The blue roof of our toy car has open windows, and we want them to look like dark glass and hide the works. x is forward, z up from the seam.

The roof shell is 1.8 mm thick. Its outside half width and height are 34/33.5 at x = −27, 35.7/35 at −15, 36/35.3 at 0, 35.7/35.5 at 15, 34.8/35 at 27 and 33.5/33 at 36. Sections are superellipses, exponent 2.5 to 2.7. From x = −32 to about −1.5 a hollow cabin roof, up to 15.5 in half width, rises above this skin to z = 39.2.

Openings:
- windscreen: x −15.5 to 14, y ±19.2
- sides: x −16.5 to 9.8, above z = 10
- headlamps: x 20.5 to 28.3, y from ±24.4, above z = 14.5

Keep clear of screw columns, 8.4 mm thick, at (−16.8, ±29.8) and (34, ±26.8), and of a lamp at (24.5, 0). Pegs of 2.5 mm hang from the roof at (−14, ±6). Plugs below reach z = 31.3. Fingers will poke it. 100,000 a year.

Five openings could take five panes, but one sheet behind them all needs one tool and one gluing. It also cannot fall out, because every edge laps behind the shell. Dark ABS looks like tinted glass here, hides the gearboxes and glues well to the roof.

The sheet lies 1.85 mm under the skin's outside, which leaves 0.05 mm for the glue at the sides. It is 1.15 mm thick, which keeps it above the plugs.

Most of its edges pass the openings by 1 to 2 mm: the sill lies at z = 8, the rear edge at x = −18.5, and the headlamp wings end at x = 29.5. Between those wings the front edge steps back to x = 16, which leaves the lamp free. Notches at the rear corners go round the screw columns.

Two 2.6 mm holes fit over the roof's pegs and place the sheet while the glue sets. The gate sits on a lower edge, out of sight.

The part in FreeCAD (millimetres):

```python
"""Glazing."""

import math
import FreeCAD as App
import Part
from FreeCAD import Vector

PLAY = 0.1
BODY_WALL, PANE_T = 1.8, 1.2
BODY_SECTIONS = [(-42, 29.5, 30.5, 29, 2.4, 2.3), (-36, 32, 32, 29, 2.7, 2.6), (-27, 34, 33.5, 29, 2.7, 2.9), (-15, 35.7, 35, 29, 2.55, 3), (0, 36, 35.3, 29, 2.5, 3),
                 (15, 35.7, 35.5, 29, 2.6, 3), (27, 34.8, 35, 29, 2.7, 2.9), (36, 33.5, 33, 29, 2.7, 2.7), (42, 31.5, 30.5, 29, 2.5, 2.5)]
GLAZING, GLAZING_SILL = [(16, 20.5, 2), (29.5, 22.5, 1), (29.5, 38), (-12.2, 38), (-12.2, 27.8), (-14.5, 25.3), (-18.5, 25.2, 1)], 8
GLAZING_PEGS, GLAZING_PEG_D = [(-14, -6), (-14, 6)], 2.5


def spline(points, start, end):
    """A smooth cubic through points at parameters 0, 1, 2 and so on, with these derivatives at its ends."""
    last = len(points) - 1
    poles = [points[0], points[0] + start / 3, *points[1:-1], points[-1] - end / 3, points[-1]]
    # Each sweep cuts the error to a quarter or less
    for _ in range(40):
        for k in range(1, last):
            a = 1 / 4 if k == 1 else 1 / 6
            c = 1 / 4 if k == last - 1 else 1 / 6
            poles[k + 1] = (points[k] - poles[k] * a - poles[k + 2] * c) / (1 - a - c)
    curve = Part.BSplineCurve()
    curve.buildFromPolesMultsKnots(poles, [4] + [1] * (last - 1) + [4], [float(k) for k in range(last + 1)], False, 3)
    return curve.toShape()


def section(x, y0, y1, z1, n, mid, slope):
    """The outline across X at x, above mid: y0 to y1 wide at height mid, up to z1. n: 2 an ellipse, 3 full, 6 nearly square. It leans in from mid by slope, the draft."""
    y, half, high = (y0 + y1) / 2, (y1 - y0) / 2, z1 - mid
    lean = min(slope * high, 0.6 * half)
    fine = []
    for k in range(401):
        t = k * math.pi / 400
        r = abs(math.sin(t)) ** (2 / n) if 0 < k < 400 else 0
        fine.append(Vector(x, y + (half - lean * r) * math.copysign(abs(math.cos(t)) ** (2 / n), math.cos(t)), mid + high * r))
    run = [0]
    for a, b in zip(fine, fine[1:]):
        run.append(run[-1] + (b - a).Length)
    points, i = [fine[0]], 0
    for k in range(1, 12):
        s = run[-1] * k / 12
        while run[i + 1] <= s:
            i += 1
        points.append(fine[i] + (fine[i + 1] - fine[i]) * ((s - run[i]) / (run[i + 1] - run[i])))
    points.append(fine[-1])
    pace = run[-1] / 12 / math.hypot(lean, high)
    top = spline(points, Vector(0, -lean, high) * pace, Vector(0, -lean, -high) * pace)
    return Part.Wire([top, Part.makeLine(Vector(x, y0, mid), Vector(x, y1, mid))])


def rounded(s, depth):
    """Rows that close the end s over depth: flat with an edge of that radius."""
    x, y0, y1, z0, z1, n, mid = s
    out = []
    for f in (0.12, 0.2, 0.3, 0.4, 0.5, 0.6, 0.7, 0.8, 0.87, 0.93, 0.97, 0.99, 1):
        edge = abs(depth) * (1 - f)
        out.append((x + depth * (1 - math.sqrt(1 - f * f)), y0 + edge, y1 - edge, z0 + edge, z1 - edge, n, mid))
    return out


def even(rows):
    """Rows at even steps, on curves that pass through the given ones and never overshoot them: a loft through uneven sections bulges."""
    steps = [math.hypot(b[0] - a[0], max(abs(v - u) for u, v in zip(a[1:5], b[1:5]))) for a, b in zip(rows, rows[1:])]
    rates = [[(v - u) / h for u, v in zip(a, b)] for a, b, h in zip(rows, rows[1:], steps)]
    slopes = [rates[0], *([2 * p * q / (p + q) if p * q > 0 else 0 for p, q in zip(a, b)] for a, b in zip(rates, rates[1:])), rates[-1]]
    out, count = [], min(max(round(sum(steps) / 15), 20), 40)
    for i in range(count):
        s, k = i * sum(steps) / (count - 1), 0
        while k < len(steps) - 1 and s > steps[k]:
            s, k = s - steps[k], k + 1
        t, h = s / steps[k], steps[k]
        out.append([(1 + 2 * t) * (1 - t) ** 2 * a + t * (1 - t) ** 2 * h * p + t * t * (3 - 2 * t) * b + t * t * (t - 1) * h * q
                    for a, b, p, q in zip(rows[k], rows[k + 1], slopes[k], slopes[k + 1])])
    return out


def laid(rows, wall, start, end):
    """Rows moved inward by wall, with both ends closed by edges of radius start and end, less the wall."""
    inner = []
    for k, r in enumerate(rows):
        a, b = rows[max(k - 1, 0)], rows[min(k + 1, len(rows) - 1)]
        moved = [r[i] + wall * math.hypot(1, (b[i] - a[i]) / (b[0] - a[0])) * (1 if i % 2 else -1) for i in range(1, 5)]
        inner.append((r[0], *moved, *r[5:]))
    first, last = inner[0], inner[-1]
    head = rounded((first[0] + wall, *first[1:]), max(start - wall, 1))
    tail = rounded((last[0] - wall, *last[1:]), -max(end - wall, 1))
    return even(head + inner[1:-1] + tail[::-1])


def body(rows, wall, start, end, draft=1.5):
    """The upper half of the room inside a smooth body along X through rows (x, y0, y1, z0, z1, n, mid). It reaches 1 past mid.
    start, end: the edge radius of the body at its first and last x."""
    rows = [(*r[:6], r[6] - 1) for r in laid(rows, wall, start, end)]
    wires = []
    for k, (x, y0, y1, z0, z1, n, mid) in enumerate(rows):
        a, b = rows[max(k - 1, 0)], rows[min(k + 1, len(rows) - 1)]
        steep = min(math.hypot(1, max(abs(b[1] - a[1]), abs(b[2] - a[2])) / (b[0] - a[0])), 4)
        wires.append(section(x, y0, y1, z1, n, mid, math.tan(math.radians(draft)) * steep))
    return Part.makeLoft(wires, True, False, False, 8)


def mirrored(points):
    return [(p[0], -p[1], *p[2:]) for p in points]


def both_sides(half):
    """A closed outline from its half on the +y side."""
    return [*half, *mirrored(half)[::-1]]


def outline(points, z=0.0):
    """A closed wire at height z through corners (x, y, radius)."""
    spots = [Vector(p[0], p[1], z) for p in points]
    corners = []
    for k, spot in enumerate(spots):
        u = (spot - spots[k - 1]).normalize()
        v = (spots[(k + 1) % len(spots)] - spot).normalize()
        r = points[k][2] if len(points[k]) > 2 else 0
        if r:
            turn = math.atan2(u.cross(v).z, u.dot(v))
            reach = r * math.tan(abs(turn) / 2)
            mid = spot + (v - u).normalize() * (r / math.cos(turn / 2) - r)
            corners.append((spot - u * reach, mid, spot + v * reach, r))
        else:
            corners.append((spot, spot, spot, 0))
    edges = []
    for (a, mid, b, r), following in zip(corners, corners[1:] + corners[:1]):
        if r:
            edges.append(Part.Arc(a, mid, b).toShape())
        edges.append(Part.makeLine(b, following[0]))
    return Part.Wire(edges)


def prism(points, z0, z1):
    """The outline, from z0 up to z1."""
    return Part.Face(outline(points, z0)).extrude(Vector(0, 0, z1 - z0))


def post(x, y, d, z0, z1):
    """A round post or hole, d across, from z0 up to z1."""
    return Part.makeCylinder(d / 2, z1 - z0, Vector(x, y, z0))


def body_skin(inset):
    rows = [(x, -half, half, -low, high, above, 0) for x, half, high, low, above, below in BODY_SECTIONS]
    return body(rows, inset, start=3, end=3.6)


def make_glazing():
    """One dark sheet inside the roof, behind all its windows."""
    glazing = body_skin(BODY_WALL + 0.05).common(prism(both_sides(GLAZING), GLAZING_SILL, 40))
    glazing = glazing.cut(body_skin(BODY_WALL + PANE_T))
    for p in GLAZING_PEGS:
        glazing = glazing.cut(post(*p, GLAZING_PEG_D + PLAY, 25, 40))
    return glazing.removeSplitter()


result = make_glazing()
Part.show(result)
```
